An electrician takes this part off, with the box on the wall, to reach the wiring from below. Depths are from the wall, heights from the walls' lower edge. The side walls are 1.2 mm thick and 118.6 mm apart inside; the front wall's inner face is at depth 116.3. The back panel's outer face is at 12.2, and its flanges run along the sides to 26.2. Each side wall has a 5 mm hole at depth 63.5, height 8.3, for an M4 screw from outside. Conduit fittings need the space above height 10, except within 8 mm of the screws' depth; behind the back panel, a fitting needs it from height 7.8 up. The part holds up a few newtons of folded wire, must not rock on its two screws, must let water out, and is earthed through the screws. It works outdoors; 4,000 are needed yearly.

A shallow tray does this, punched and bent from 1.2 mm DC01 steel and painted. The rear lip goes outside the back panel, and the front and side lips inside the walls. The side lips start 0.4 mm ahead of the back panel's flanges.

Two screws on one line would let the tray rock. It therefore seats on the back panel's lower edge behind them, and on two 10 mm stops under the side walls in front of them.

M4 has a 0.7 mm pitch, so the bare sheet would hold fewer than two threads. Each side lip rises into a 15 mm wide ear with a 5.4 mm hole for a self-clinching nut, pressed in bare so that the screw makes contact. The hole's centre is 7 mm from the ear's top edge. The bend reliefs and the open front corners drain the tray.

The model, in FreeCAD:

```python
"""Cover. Closes the wiring compartment from below: the rear lip goes outside the back panel, the others inside the walls.

It seats on the back panel's edge behind the screws, and by two stops on the sides' edges in front of them.
Y is the depth from the wall; Z starts at the cover's underside, 1.2 mm below the walls' lower edge."""

import math

import FreeCAD as App
import Part
from FreeCAD import Vector

DEPTH = 119.1
T, BEND_R = 1.2, 1.2  # sheet and its inside radius
BEND = T + BEND_R  # from an outer face to the start of the flat
LAP_PLAY, SLIP_PLAY = 0.3, 0.4  # at fastened laps, and where parts only slip past
BODY_W = 121
BACK_Y = 12.2  # air gap behind the back panel
BACK_LAP = 14  # weld flange
SIDE_X = BODY_W / 2 - T  # inner face of a side
FRONT_Y = DEPTH - T - SLIP_PLAY
LIP = 9
EAR_W, EAR_H, STOP_L, RELIEF_W, RELIEF_PAST = 15, 16.5, 10, 1.5, 0.6  # ears for the nuts, stops under the sides
SCREW_Y = 63.5
SCREW_Z = 9.5
COVER_X = SIDE_X - LAP_PLAY
COVER_REAR, COVER_FRONT = BACK_Y - BEND, FRONT_Y - T - SLIP_PLAY
LIP_START, LIP_END = BACK_Y + BACK_LAP + SLIP_PLAY, COVER_FRONT - BEND - STOP_L - RELIEF_W
CLINCH_HOLE = 5.4
X, Y, Z = Vector(1, 0, 0), Vector(0, 1, 0), Vector(0, 0, 1)


def folded(across, inner, outer, along, start, end):
    """Sheet flat from inner to a lip with its outer face at outer, both across the bend, and from start to end along it."""
    side = 1 if outer > inner else -1
    bend = outer - side * BEND  # the bend's axis is here, at the height BEND
    diagonal = math.sqrt(0.5)

    def at(u, z):
        return across * u + Z * z + along * start

    def line(a, b):
        return Part.LineSegment(at(*a), at(*b)).toShape()

    def arc(a, radius, b):
        middle = at(bend + side * radius * diagonal, BEND - radius * diagonal)
        return Part.Arc(at(*a), middle, at(*b)).toShape()

    profile = Part.Wire([
        line((inner, 0), (bend, 0)),
        arc((bend, 0), BEND, (outer, BEND)),
        line((outer, BEND), (outer, LIP)),
        line((outer, LIP), (outer - side * T, LIP)),
        line((outer - side * T, LIP), (outer - side * T, BEND)),
        arc((outer - side * T, BEND), BEND_R, (bend, T)),
        line((bend, T), (inner, T)),
        line((inner, T), (inner, 0)),
    ])
    return Part.Face(profile).extrude(along * (end - start))


flat_x = COVER_X - BEND
rear = folded(Y, LIP_START, COVER_REAR, X, 0, COVER_X)
front = folded(Y, LIP_START, COVER_FRONT, X, 0, flat_x)
side = folded(X, 0, COVER_X, Y, LIP_START, LIP_END)
ear = Part.makeBox(T, EAR_W, EAR_H - LIP, Vector(COVER_X - T, SCREW_Y - EAR_W / 2, LIP))
stop = Part.makeBox(BODY_W / 2, STOP_L, T, Vector(0, LIP_END + RELIEF_W, 0))
cover = rear.multiFuse([front, side, ear, stop]).removeSplitter()

# bend reliefs; they and the open front corners drain the compartment
for y in (LIP_START - RELIEF_W, LIP_END):
    cover = cover.cut(Part.makeBox(2 * BEND, RELIEF_W, T, Vector(flat_x - RELIEF_PAST, y, 0)))
cover = cover.cut(Part.makeCylinder(CLINCH_HOLE / 2, T, Vector(COVER_X - T, SCREW_Y, SCREW_Z), X))

result = cover.fuse(cover.mirror(Vector(0, 0, 0), X)).removeSplitter()
Part.show(result)
```
